Design the bare circuit board, outline and holes, that carries the electronics of a palm-sized quadcopter, 200,000 a year. From the rotor square's centre, nose to -y, it lies on posts for 1.4 mm screws at (±18, 0) and (0, -18), and on a rest at y = 19.3, from x = -5.5 to 2. It is lowered between four duct lips of radius 18.6 about (±23.5, ±23.5); walls stand at x = ±21 and y = ±24.5. Two-pole motor sockets with 1.25 mm pitch hang below, each with its two pins centred on (±13.15, ±3.9) and in line at 45°, along the nearest duct. Two 1 mm battery leads, 2.6 apart, carry 3 A, leave downward near the tail, and are tugged at every battery change. A 0.5 mm aerial wire starts at (5, -13.2).

Four lips leave a cross-shaped room, so the board is a cross, 40.8 by 46.8 mm, with concave sides of radius 19.3. That clears the lips by 0.7 mm on the way down, and the side arms still end about 9 mm wide, enough for a screw. FR4 at 0.8 mm is etched, drilled and routed in panels.

Three 1.6 mm holes take the screws. The tail only rests, which leaves it free for the battery leads.

Those leads are what a user pulls on. They are soldered from above into 1.0 mm holes at y = 21.5, arch forward, and pass down through 1.2 mm holes at y = 15.3. The second pair alone doesn't hold them: a 1.0 mm lead slides in a 1.2 mm hole, and once a downward tug has drawn the arch flat, the quarter turn over the hole's edge still passes on exp(-0.3 × π/2) = 62% of it to the joints, at a friction of 0.3. So a bead of neutral-cure silicone must fix both leads in the second pair before the board is fitted, to take the tug ahead of the joints.

Eight 0.5 mm holes take the motor sockets' pins, about 3 mm inside the concave edges, and one of 0.6 mm takes the aerial. All outline corners are rounded to R1.

The part in CadQuery (millimetres):

```python
"""Flight board."""

import math
import cadquery as cq

ROTOR = 23.5                    # each rotor axis from the two middle planes
POST_AT = 18.0
POSTS = [(POST_AT, 0), (-POST_AT, 0), (0, -POST_AT)]
BOARD_Z, BOARD_T = 18.8, 0.8     # the underside's height in the aircraft, and the thickness; the part is drawn with its underside at z = 0
BOARD_HALF_W, BOARD_FRONT, BOARD_REAR, BOARD_ARC_R, BOARD_CORNER = 20.4, -23.4, 23.4, 19.3, 1.0
BOARD_HOLE = 1.6
PIGTAIL_PITCH, PIGTAIL_HOLE, PIGTAIL_Y = 2.6, 1.0, 21.5  # the battery socket's leads are soldered in from above
RELIEF_HOLE, RELIEF_Y = 1.2, 15.3                       # and pass down through these holes, where a bead of silicone fixes them
PICO_PITCH, PICO_HOLE = 1.25, 0.5                       # Molex PicoBlade, top entry
PICO_AT = (13.15, 3.9)
ANTENNA_AT = (5.0, -13.2)
ANTENNA_HOLE = 0.6
ROTORS = {                      # name: side in x, side in y, angle of a blade, sense of turning seen from above
    "front left": (1, -1, 57, -1),
    "front right": (-1, -1, 66, 1),
    "rear left": (1, 1, 38, 1),
    "rear right": (-1, 1, 7, -1),
}
AXES = [(sx * ROTOR, sy * ROTOR) for sx, sy, _, _ in ROTORS.values()]


def pico_place(sx, sy):
    """Where a motor socket hangs under the board: its z points down, its pins lie along the board's edge."""
    turn = math.degrees(math.atan2(sy, sx)) + 90
    return cq.Location((sx * PICO_AT[0], sy * PICO_AT[1], BOARD_Z), (0, 0, turn)) * cq.Location((0, 0, 0), (0, 180, 0))


def pico_pins(sx, sy):
    pins = [pico_place(sx, sy) * cq.Location((way * PICO_PITCH / 2, 0, 0)) for way in (-1, 1)]
    return [pin.toTuple()[0][:2] for pin in pins]


def pair(y):
    return [(-PIGTAIL_PITCH / 2, y), (PIGTAIL_PITCH / 2, y)]


rotor_clearance = cq.Workplane("XY").pushPoints(AXES).circle(BOARD_ARC_R).extrude(BOARD_T)

board = (
    cq.Workplane("XY")
    .center(0, (BOARD_FRONT + BOARD_REAR) / 2)
    .rect(2 * BOARD_HALF_W, BOARD_REAR - BOARD_FRONT)
    .extrude(BOARD_T)
    .cut(rotor_clearance)
    .edges("|Z")
    .fillet(BOARD_CORNER)
)

board = (
    board.faces(">Z")
    .workplane(origin=(0, 0, 0))
    .pushPoints(POSTS)
    .hole(BOARD_HOLE)
    .pushPoints(pair(PIGTAIL_Y))
    .hole(PIGTAIL_HOLE)
    .pushPoints(pair(RELIEF_Y))
    .hole(RELIEF_HOLE)
    .pushPoints([p for sx, sy, _, _ in ROTORS.values() for p in pico_pins(sx, sy)])
    .hole(PICO_HOLE)
    .pushPoints([ANTENNA_AT])
    .hole(ANTENNA_HOLE)
)

result = board
```
